- In the spring-driven toggle of a circuit breaker, this pin hangs a pair of links on a latched lever.
- Lever: hardened steel, 3 mm thick, with a 6.1 mm bore in which the pin turns. The links swing about 32 degrees against it at each closing.
- Links: 2 mm thick, one on each side of the lever, with 4.5 mm holes. Their inner faces must stay 3.4 mm apart, so that they never grip the lever, and they must be fixed to the pin for good.
- Load: 1.1 kN across the pin while the breaker is on, shared equally by the links.
- Life: 8,000 operating cycles, greased once at assembly, in dry indoor air.
- Quantity: 6,000 a year.

The middle of this pin must resist wear, while its ends must be soft enough to rivet. I cold-head it from 16MnCr5 and case-harden it, leaving the ends soft.

The middle is 6 mm thick and 3.4 mm long. Its shoulders set the distance between the links, so riveting cannot clamp them onto the 3 mm lever; 0.4 mm of play remains. In the lever's bore the pressure is 1,100 / (6 x 3) = 61 MPa.

Each end steps down to 4.5 mm for the 2 mm thickness of its link. It is then riveted over into a head 6 mm across and 1 mm high. This makes the pin 9.4 mm long in all, with no clips beside the links.

The stepped ends are the weakest section. Each carries half the load, 550 / 15.9 = 35 MPa in shear.

The part in build123d (millimetres):

```python
"""Upper pin."""

from build123d import *

LINK_T = 2
PIN_HEAD = 1
LINK_PIN = 6
LINK_PIN_END = 4.5
UPPER_X = 1.7
CUT = Mode.SUBTRACT
half = UPPER_X
d = LINK_PIN
end = LINK_PIN_END
t = LINK_T

with BuildPart() as pin:
    Cylinder(d / 2, 2 * (half + t + PIN_HEAD))
    with Locations((0, 0, half + t / 2), (0, 0, -half - t / 2)):
        Cylinder(d / 2, t, mode=CUT)
        Cylinder(end / 2, t)

result = pin.part
```
